A coin cell feeds the circuit of a hand-set measuring instrument. This part joins the cell's lower, negative face to the board. Heights are from the board, distances from the cell's axis.

- The cell's negative face is 13 mm across and lies at 3.4 mm.
- A plastic floor under the cell fills the space from 1.7 to 3.2 mm. Its slot is 5 mm wide and runs from 7 mm on the soldered side to 3 mm beyond the axis.
- The part is soldered to the board on one side. A rubber key's rim begins there at 12.9 mm.
- A housing rib, 1.2 mm thick, presses on the soldered end at 11 mm.
- Contact force 1 to 2 N, kept through many cell changes. The current is only microamps, so the surface must stay clean.
- 2,000 a year.

With microamps to carry, what counts is a steady press and a clean surface. I use phosphor bronze strip, laser-cut, bent and nickel plated, 0.3 mm thick and 3.5 mm wide, which passes the 5 mm slot.

The foot lies flat from 12.5 to 9 mm, short of the key's rim and under the housing's rib. From there the leaf climbs 3.1 mm over 10 mm, under the floor and up through the slot, to the middle of the cell. Its last 1.2 mm is level, so a flat and not an edge meets the cell.

The leaf is 10.5 mm long and has a stiffness of about 2.3 N/mm. Bent some 0.65 mm higher than it sits, it presses with 1.5 N. The stress at its root is then 1.5 x 10.5 / 0.0525 = 300 MPa, which spring-hard bronze takes. Inside bends have a radius of two thicknesses.

The part in build123d (millimetres):

```python
"""Minus contact, drawn as fitted; the free leaf is bent some 0.65 higher.

x is the distance from the cell's axis, towards the soldered side. y is the height
from the middle of the foot's thickness, 0.15 above the board. The width lies along z.
FRONT, LID_Z and CELL_Z are heights from the back of the board, which is BOARD_T thick.
"""

from build123d import *

FRONT = 11
BOARD_T = 1.6
CELL_H = 3.2
LID_T = 1.5
LATCH_T = 1.3
MINUS_T = 0.3
CONTACT_W = 3.5
LID_Z = FRONT - LID_T
CELL_Z = LID_Z - LATCH_T - CELL_H
LEAF_RISE = CELL_Z - BOARD_T - MINUS_T
MINUS_CONTACT = [(12.5, 0), (9, 0), (-1, LEAF_RISE), (-2.2, LEAF_RISE)]
points = MINUS_CONTACT
thickness = MINUS_T
width = CONTACT_W

with BuildPart() as part:
    with BuildLine() as path:
        FilletPolyline(*points, radius=2.5 * thickness)
    with BuildSketch(Plane(points[0], x_dir=(0, 0, 1), z_dir=Vector(points[1]) - Vector(points[0]))):
        Rectangle(width, thickness)
    sweep(path=path.wire())

result = part.part
```
